Balls of 40 mm wait in a tube before two spinning wheels, and each next ball pushes the first one through. Something must hold the waiting ball off the wheels until then, also with the tube pointing 10° down. 3,000 a year.

Datum: the plane of the wheels' axes; sizes run back along the tube.

- Tube: 50 mm outside, 41.5 bore.
- An M3 hole in its wall at 31, and a slot 7 mm wide with round ends from 27 to 8, in line with it; both lie 45° round the tube from the nearer wheel.
- The wheels, 51 mm across on axes 88 apart, touch a ball once its middle is 11.6 mm away; keep it 5 mm short of that.
- A ball must pass with a push of a few newtons, unmarked, and never back out of reach of the next.
- Outside the tube, stand out no more than 4 mm with the fixing.

A single spring leaf holds the ball and gives way to it. I cut it from 0.3 mm stainless spring strip and form it in one tool; nothing needs adjusting or greasing.

The foot lies on the tube under one M3 screw. From a bend 5.5 mm ahead of the hole, a blade 17 mm long and 6 wide dips 25° through the slot, pointing toward the wheels. Its last 1.5 mm turns outward by 50° with an inside radius of 1 mm. That bend stands 18.6 mm from the tube's axis, 1.4 inside the surface of a centred ball. The ball stops with its middle 19.1 mm from the wheels' plane, 7.5 short of the 11.6, or 5.2 if it lies against the far wall. There it is 0.5 mm nearer one wheel, which still leaves about 3 mm before they touch.

The shallow slope lets the next push lift the blade. At worst the bend near its tip rises 2.2 mm, to the bore. That takes about 4.5 N there and bends the root to 3 × 190,000 × 0.3 × 2.2 / (2 × 15.5²) = 780 MPa, which hard-rolled 301 stands, as it yields near 1,000.

The turned end keeps the balls unmarked: they slide on the smooth outside of its bend. A straight blade, lifted by a centred ball, would still slope about 13° and scrape along it with a bare 0.3 mm edge.

The end's corners are rounded to 2 mm, because the blade moves forward about 0.7 mm as it lifts. Square ones would then overrun the slot's round end by about 0.35 mm and catch on the wall; the round ones stay about 0.4 mm clear.

The model, in CadQuery:

```python
"""Ball catch. The origin lies on the tube's surface, in the middle of the M3 hole, 31 mm behind the wheels' plane; x points toward the wheels, and z away from the tube's axis."""

import math
import cadquery as cq

CATCH_LEAF = (6, 7, 17, 25, 0.3)
CATCH_LIP = (1.5, 50, 1, 2)  # the blade's end, turned outward so that balls slide on its bend: length, angle, inside radius, corners


def polar(r, degrees, centre=(0, 0)):
    return centre[0] + r * math.cos(math.radians(degrees)), centre[1] + r * math.sin(math.radians(degrees))


LEAF_HOLE = 3.2


def leaf_line(size):
    _, foot, blade, angle, t = size
    lip, turn = CATCH_LIP[:2]
    bend = polar(blade - lip, -angle, (foot / 2 + 2, t / 2))
    return [(-foot / 2, t / 2), (foot / 2 + 2, t / 2), bend, polar(lip, turn - angle, bend)]


size = CATCH_LEAF

w, _, blade, angle, t = size
turn, radius, corner = CATCH_LIP[1:]
line = leaf_line(size)
tip = line[-1][0] + t / 2

# the leaf's two sides, half a thickness from the middle line and mitred at the bends
slopes = [0, -angle, turn - angle]
upper, lower = [], []
for spot, come, go in zip(line, slopes[:1] + slopes, slopes + slopes[-1:]):
    reach = t / 2 / math.cos(math.radians(go - come) / 2)
    normal = 90 + (come + go) / 2
    upper.append(polar(reach, normal, spot))
    lower.append(polar(-reach, normal, spot))

leaf = cq.Workplane("XZ", origin=(0, w, 0)).polyline(upper + lower[::-1]).close().extrude(2 * w)
for (x, z), r in [
    (lower[1], 5 * t),
    (upper[1], 5 * t + t),
    (upper[2], radius),
    (lower[2], radius + t),
]:
    leaf = leaf.edges(cq.selectors.NearestToPointSelector((x, 0, z))).fillet(r)

# trimmed to its width, with round corners that clear the slot's end
trim = (
    cq.Workplane("XY", origin=(-w, 0, 0))
    .box(tip + w, w, 2 * blade, centered=(False, True, True))
    .edges("|Z and >X")
    .fillet(corner)
)

result = (
    leaf.intersect(trim)
    .copyWorkplane(cq.Workplane("XY", origin=(0, 0, t)))
    .hole(LEAF_HOLE)
)
```
